- Insulates the mains components of a power supply from the earthed steel cover above and beside them.
- Positions: x from the case's centre, y from its front, z from its underside.
- Cover: underside z 39.59, inside bend radius 0.91; side flanges with inside faces x ±35.27, down to z 28.5. Threaded collars 4 mm across stand inward on them at y 76 and 312, z 33.5.
- Another insulating sheet already lines the case walls below z 28; on the left its inner face is at x −35.9.
- Mains parts: from y 68 to 293, up to z 37.6. A choke and a capacitor, both 30 mm round, reach x −33.5 on the left, at about z 22; a card's back stands at x 31.5 on the right.
- Rule: 3 mm of air from mains parts to earthed metal, or a solid barrier. Test voltage 1.5 kV AC.
- 65 °C air, flame class V-0. It must stay on the cover when that is lifted off.
- Yearly need: 100,000.

Above the tallest part only 2 mm of air is left, and at the left the choke comes within 2.8 mm of the flange's lower edge. At the right the card stands 3.8 mm from the flange, which meets the rule. So the barrier covers the top and one side.

It is 0.25 mm polycarbonate, V-0, cut from adhesive stock on a steel-rule die, so it stays with the cover. At roughly 30 kV/mm it should hold some 7 kV.

The flat part runs from y 68 to 306, past the last mains part, and ends at x 34 on the right. At the left it folds down once. The flap reaches z 25, 3 mm below the top of the wall's own lining, so the two sheets overlap. It still clears the choke by over 1.5 mm.

The flap runs only from y 82 to 306, which keeps it 4 mm from the threaded collars. The fold is 0.7 mm inside, 0.95 outside, and so fits the cover's 0.91 mm bend.

CAD program (CadQuery, mm):

```python
"""Cover liner. Between the mains parts and the earthed cover."""

import cadquery as cq

WIDTH = 76
HEIGHT = 40.5
T = 0.91  # sheet, and the inside radius of its bends
DECK = HEIGHT - T  # underside of cover and top plate
OUTER = WIDTH / 2  # the frame's walls, outside
INNER = OUTER - T  # the frame's walls inside, the base's outside
BAY = INNER - T  # the base's walls, inside
BOARD_W = 68
BOARD_Y = (68, 327)
LINER = 0.25
FLAP_Y = (82, 306)
FLAP_Z = 25

x, z, flat = BAY - T, DECK - LINER, BOARD_W / 2
r = 0.7  # inside radius of the liner's bend

liner = (
    cq.Workplane("XZ", origin=(0, FLAP_Y[0], 0))
    .moveTo(-x, FLAP_Z)
    .lineTo(-x, z - r)
    .tangentArcPoint((r + LINER, r + LINER))
    .lineTo(flat, DECK)
    .lineTo(flat, z)
    .lineTo(-x + LINER + r, z)
    .tangentArcPoint((-r, -r))
    .lineTo(-x + LINER, FLAP_Z)
    .close()
    .extrude(FLAP_Y[0] - FLAP_Y[1])
)
tongue = cq.Workplane("XY", origin=(-flat, BOARD_Y[0], z)).box(
    BOARD_W, FLAP_Y[0] - BOARD_Y[0], LINER, centered=False
)

result = liner.union(tongue)
```
